Design the platform that holds a recording camera above a quadcopter's deck, isolated from rotor shake.

- It rests on four silicone mounts on a 40 mm square about its centre, and touches nothing else.
- Each mount has a 9.5 mm barrel below the platform, a neck 6.7 mm across and 1.3 mm long, and a 9.8 mm lip above. The neck must be gripped without rattle.
- The deck lies 7 mm below. The platform moves 1.5 mm up and down and tips 3° each way.
- The camera weighs 40 to 75 g and presses with up to 3 N at full thrust.
- The platform must add little weight to the aircraft.
- It is used outdoors and is replaced after crashes. We need 5,000 a year.

Three newtons spread over four mounts is a light load, so weight decides the shape. The tray is routed from 1.5 mm carbon fibre laminate (stock name phenolic laminate).

The thickness also suits the mounts: a 1.3 mm neck stretched over 1.5 mm of sheet stays tight. The holes are 6.5 mm for the same reason, 0.2 mm under the neck.

Each hole sits in a round ear of 5 mm radius, which leaves 1.75 mm of laminate around it. The ears make the tray 50 × 50 mm overall, and the sides draw in to a 29 mm waist. Four triangular windows leave a diagonal cross that joins the ears directly through the centre, where there is a 6 mm hole. Window corners are rounded for the cutter.

The camera is held by a 12 mm strap, which runs under the tray at the waist and over the camera. The waist's straight edges are 13 mm long, so the strap lies flat between the ears. At the waist the tray comes down by at most 1.5 mm of travel and 0.8 mm of tilt, which leaves 4.7 mm above the deck for a strap 2 mm thick. The centre hole doesn't take a 1/4 inch tripod screw, which is 6.35 mm across.

CAD program (FreeCAD, mm):

```python
"""Camera tray."""

import FreeCAD as App
import Part
from FreeCAD import Vector
from math import cos, radians, sin, sqrt

SHEET = 1.5
WINDOW_R = 2
TIGHT_R = 1.25
DAMPER_HOLE = 6.5
DAMPER_PITCH = 40
TRAY_HALF_LENGTH, TRAY_HALF_WAIST, EAR_R = 23, 14.5, 5
TRAY_HOLE = 6
TRAY_END_WINDOW, TRAY_SIDE_WINDOW = [(0, 4.5), (14, 18.5)], [(4.5, 0), (10.5, 7.5)]


def both_sides(half):
    """A closed outline from its +x half."""
    return [*half, *[(-x, y) for x, y in reversed(half) if x]]


def upright_edges(solid, low, high):
    """The edges along z whose distance from the YZ plane is from low to high."""
    return [
        e for e in solid.Edges
        if e.BoundBox.ZLength > SHEET / 2 and low - 0.001 <= abs(e.CenterOfMass.x) <= high + 0.001
    ]


def cross_windows(y, end_window, side_window):
    """Four triangles that leave a diagonal cross."""
    apex, (x, reach) = side_window
    windows = []
    for points in (both_sides(end_window), [apex, (x, -reach), (x, reach)]):
        wire = Part.makePolygon([Vector(px, py, 0) for px, py in [*points, points[0]]])
        window = Part.Face(wire).extrude(Vector(0, 0, SHEET))
        window = window.makeFillet(WINDOW_R, upright_edges(window, 0, apex[0]))
        window = window.makeFillet(TIGHT_R, upright_edges(window, x, end_window[1][0]))
        for angle in (0, 180):
            turned = window.rotated(Vector(0, 0, 0), Vector(0, 0, 1), angle)
            windows.append(turned.translated(Vector(0, y, 0)))
    return windows


ear = DAMPER_PITCH / 2
heel = ear + EAR_R * cos(radians(45)), ear - EAR_R * sin(radians(45))  # the flank runs from the ear to the waist at 45 degrees
waist = TRAY_HALF_WAIST, heel[1] - (heel[0] - TRAY_HALF_WAIST)
tip = heel[0], ear + EAR_R * sin(radians(45))
notch = ear - sqrt(EAR_R**2 - (TRAY_HALF_LENGTH - ear)**2), TRAY_HALF_LENGTH  # the ear meets the end of the tray

edges = []
for side in (1, -1):
    half = both_sides([waist, heel, tip, notch])
    a, b, c, d, e, f, g, h = [Vector(side * x, side * y, 0) for x, y in half]
    edges += [
        Part.makeLine(a, b),
        Part.Arc(b, c, d).toShape(),
        Part.makeLine(d, e),
        Part.Arc(e, f, g).toShape(),
        Part.makeLine(g, h),
        Part.makeLine(h, Vector(-a.x, -a.y, 0)),
    ]
outline = Part.Wire(edges)

tray = Part.Face(outline).extrude(Vector(0, 0, SHEET))
tray = tray.makeFillet(WINDOW_R, upright_edges(tray, 0, ear))

holes = [Part.makeCylinder(TRAY_HOLE / 2, SHEET)]
for x in (-ear, ear):
    for y in (-ear, ear):
        holes.append(Part.makeCylinder(DAMPER_HOLE / 2, SHEET, Vector(x, y, 0)))

for tool in cross_windows(0, TRAY_END_WINDOW, TRAY_SIDE_WINDOW) + holes:
    tray = tray.cut(tool)

result = tray
Part.show(result)
```
